Floor of a wheeled water chiller. Datum: middle of the deck's upper face; x to the rear, y to the filter side, in mm.
- Cabinet faces: x ±470, y ±355. End walls: M6 at x ±453, y ±100 and ±305.
- M6, reached only from above: evaporator (−380.5, 211 and 291); pump (−170, 162 and 302), (−246, 162); drier (−87 and −53, 76); tank holders, pairs 34 apart around (187, −40), at radius 258 (−57°, 123°) and 247 (52°, 213°).
- M8 from below: receiver (−34, −283); compressor, three at radius 165 around (−234, −100), from −79°.
- Side panels' tabs, 50 wide: y −333.5 at x ±235; y 333.5 at x −233 and 188.
- Earth stud, M6, pressed into the deck: (−350, 140).
- Cross-members fit beneath, within 45 mm. Two of them, at x ±188, take a 4 mm rivet through each side, 21 below the datum.
- 278 kg full, on castors 868 × 620 apart.
- 400 a year.

The tray has to carry 278 kg between castors 868 mm apart, and give every unit a fixing that can be reached. At 400 a year I laser cut it from 3 mm galvanised steel and bend it, with no tool to pay for.

The four sides are folded down 45 mm. Taken as a beam, the tray sees 2,727 N × 868 / 8 = 296 N·m, about 80 MPa at the sides' lower edges. A flat 3 mm sheet would see about 280 MPa. The same 45 mm hides the cross-members.

Nobody can hold a nut under the deck once the machine is built up, and 3 mm of sheet gives an M6 screw only three threads. So 23 holes of 8.7 mm take clinch nuts. The compressor and receiver are bolted from below, through 9 mm holes.

The panel slots are 56 × 5 mm, which gives a 50 mm tab 3 mm at each end and room to tilt. Powder paint follows welding.

The part in CadQuery (millimetres):

```python
"""Base."""

import math
import cadquery as cq


def polar(radius, angle, about=(0, 0)):
    return (about[0] + radius * math.cos(math.radians(angle)), about[1] + radius * math.sin(math.radians(angle)))


CLEAR_M8 = 9
CLINCH_M6 = 8.7
STUD_HOLE = 6
RIVET_HOLE = 4.2
LENGTH = 940
WIDTH = 710
END, SIDE = LENGTH / 2, WIDTH / 2
STAND_T = 3
BASE_T = 3
CORNER_GAP = 0.4
CASTOR_H, BASE_H = 105, 45
DECK = CASTOR_H + BASE_H
NEAR_TABS, FAR_TABS, TAB_W, PANEL_DEEP = (-235, 235), (-233, 188), 50, 21.5
BEAM_X = 188
BEAM_RIVET_Z = 129
TAB_SLOT = (TAB_W + 6, 5)
WALL_BOLTS = [(END - 17, y) for y in (-305, -100, 100, 305)]
SPARE_HOLES = [(-357, -219), (-322, -205), (-166, -221), (-132, -188), (-84, -211), (-84, -271), (-294, 302), (-129, 310)]
COMPRESSOR = (-234, -100)
FOOT_R = 165
FOOT_ANGLES = range(-79, 281, 120)
COMPRESSOR_FEET = [polar(FOOT_R, a, COMPRESSOR) for a in FOOT_ANGLES]
EVAP_X = -256
EVAP_Y = 251
EVAP_DEEP = 94
FOAM = 10
TIE_T = 1.5
STAND_X = EVAP_X - EVAP_DEEP - FOAM - TIE_T
STAND_BOLTS = [(STAND_X - 19, EVAP_Y + y) for y in (-40, 40)]
TANK = (187, -40)
TANK_R = 210
JACKET_R = TANK_R + FOAM
UPRIGHT_ANGLES = (-57, 123)
UPRIGHT_R = 236
UPRIGHT_HOLES = [(22, -17), (22, 17)]
CHOCK_ANGLES = (52, 213)
TAPE_T = 2
PUMP = (-103, 232)
FOOT_SLOT_X = 70
FOOT_SLOTS = (43, 67, 143, 167)
PUMP_BOLTS = [(PUMP[0] - FOOT_SLOTS[k], PUMP[1] + s * FOOT_SLOT_X) for k, s in ((1, 1), (1, -1), (2, -1))]
BASE_EARTH = (-350, 140)
RECEIVER = (-34, -283)
DRIER_X = -70
DRIER_Y = 22
SHELF_Y = DRIER_Y + 32


def channel(span, run, depth, t):
    """A sheet under z = 0 with two flanges folded down along Y, bent to an inside radius of one thickness."""
    outer = (
        cq.Workplane("XY")
        .box(span, run, depth, centered=(True, True, False))
        .translate((0, 0, -depth))
        .edges("|Y and >Z")
        .fillet(2 * t)
    )
    inner = (
        cq.Workplane("XY")
        .box(span - 2 * t, run, depth - t, centered=(True, True, False))
        .translate((0, 0, -depth))
        .edges("|Y and >Z")
        .fillet(t)
    )
    return outer.cut(inner)


def tray(length, width, depth, t):
    """A sheet under z = 0 with four flanges folded down, and relieved corners; the flanges run on until they lap."""
    short = t + CORNER_GAP
    body = channel(length, width - 4 * t, depth, t).union(
        channel(width, length - 4 * t, depth, t).rotate((0, 0, 0), (0, 0, 1), 90)
    )
    z = -(depth / 2 + t)
    for s in (-1, 1):
        end = cq.Workplane("XY").box(t, width - 2 * short, depth - 2 * t).translate((s * (length - t) / 2, 0, z))
        side = cq.Workplane("XY").box(length, t, depth - 2 * t).translate((0, s * (width - t) / 2, z))
        body = body.union(end).union(side)
    return body


def spot(place, x, y):
    """The point (x, y) of a place, which is an origin and an angle."""
    origin, angle = place
    return polar(y, angle + 90, polar(x, angle, origin))


UPRIGHTS = [(polar(UPRIGHT_R, a, TANK), a) for a in UPRIGHT_ANGLES]
CHOCKS = [(polar(JACKET_R + TAPE_T + STAND_T, a, TANK), a) for a in CHOCK_ANGLES]
SHELF = ((DRIER_X, SHELF_Y), 90)
UPRIGHT_BOLTS, CHOCK_BOLTS, SHELF_BOLTS = [[spot(place, *h) for place in places for h in UPRIGHT_HOLES] for places in (UPRIGHTS, CHOCKS, [SHELF])]
FRONT_BOLTS = [(-x, y) for x, y in WALL_BOLTS]
DECK_NUTS = FRONT_BOLTS + WALL_BOLTS + STAND_BOLTS + PUMP_BOLTS + UPRIGHT_BOLTS + CHOCK_BOLTS + SHELF_BOLTS

slots = [(x, s * (SIDE - PANEL_DEEP)) for s, tabs in ((-1, NEAR_TABS), (1, FAR_TABS)) for x in tabs]
tab_slots = cq.Workplane("XY").pushPoints(slots).rect(*TAB_SLOT).extrude(5, both=True)
rivet_holes = (
    cq.Workplane("XZ")
    .pushPoints([(x, BEAM_RIVET_Z - DECK) for x in (-BEAM_X, BEAM_X)])
    .circle(RIVET_HOLE / 2)
    .extrude(WIDTH, both=True)
)

result = (
    tray(LENGTH, WIDTH, BASE_H, BASE_T)
    .pushPoints(DECK_NUTS)
    .hole(CLINCH_M6)
    .pushPoints([BASE_EARTH])
    .hole(STUD_HOLE)
    .pushPoints([*COMPRESSOR_FEET, RECEIVER, *SPARE_HOLES])
    .hole(CLEAR_M8)
    .cut(tab_slots)
    .cut(rivet_holes)
)
```
